A fixed partition parts the chambers of two air pistons in a small valve. The lower piston's hub slides 0.5 mm through it, a million times. Heights are from the cylinder step on which it rests.

- It holds 8.3 bar above a vented space: 396 N downward.
- The cylinder bore is 25.2 mm above the step and 24.2 mm below. The rim seal is a bought 22.5 x 1.5 mm O-ring.
- The hub is 5.08 mm across. Its own O-ring, 5.5 mm across when free, needs a 5.2 mm bore from 0.95 to 2.85 mm.
- The partition is lowered over the hub.
- An air hole in the hub, its lower edge at 4.2 mm, must stay open.
- The upper piston comes down to 4.7 mm; the lower one rises to 1.0 mm below the step.
- Mass: at most 6 g. Temperature: -10 to 65 °C. Quantity: 5,000 a year.

Air above and a vent below press this partition onto its step, so a plain loose disc will do.

It is turned from 6061-T6 bar, with rim, groove and reamed bore in one chucking so that both seals run true to each other. It weighs about 4.3 g; steel would be near 13 g.

The rim is 25.08 mm across, 0.12 mm under the cylinder bore. The groove is 2 mm wide with a 22.6 mm root. That leaves 1.3 mm for the 1.5 mm cord, a 13% squeeze.

A 0.9 mm land on each side of the groove makes the disc 3.8 mm thick, which ends 0.4 mm below the hub's air hole. The lower land carries the load on the step, with a lever of 0.92 mm: 396 / (π × 22.6) × 0.92 × 6 / 0.9² = 38 MPa, far below the alloy's yield.

Underneath, a 0.3 mm chamfer opens the bore to 5.8 mm, so the hub's 5.5 mm ring enters without being cut.

The part in CadQuery (millimetres):

```python
"""Middle disc. Air above it and the vent below keep it on the step of the bore."""

import cadquery as cq

BREAK = 0.3  # chamfer on plain edges
AIR_PLAY = 0.12  # the rim's play in the cylinder, on the diameter; anodising takes up a third of it
UPPER_BORE, STEM_BORE = 25.2, 5.2  # the cylinder above the step, and the disc's bore for the hub
RIM_SEAL = {"cord": 1.5, "width": 2, "depth": 1.3, "stretch": 0.1}  # 13% squeeze
DISC_T = 3.8
RIM_BREAK = 0.2


def seal_groove(bore, z):
    """The groove for an O-ring that seals in this bore."""
    return (
        cq.Workplane("XY", origin=(0, 0, z))
        .circle(bore / 2)
        .circle(bore / 2 - RIM_SEAL["depth"])
        .extrude(RIM_SEAL["width"] / 2, both=True)
    )


rim = UPPER_BORE - AIR_PLAY
disc = (
    cq.Workplane("XY")
    .circle(rim / 2)
    .circle(STEM_BORE / 2)
    .extrude(DISC_T)
    .edges("%CIRCLE")
    .edges(cq.selectors.RadiusNthSelector(-1))
    .chamfer(RIM_BREAK)
    .faces("<Z")
    .edges(cq.selectors.RadiusNthSelector(0))
    .chamfer(BREAK)
    .cut(seal_groove(UPPER_BORE, DISC_T / 2))
)

result = disc
```
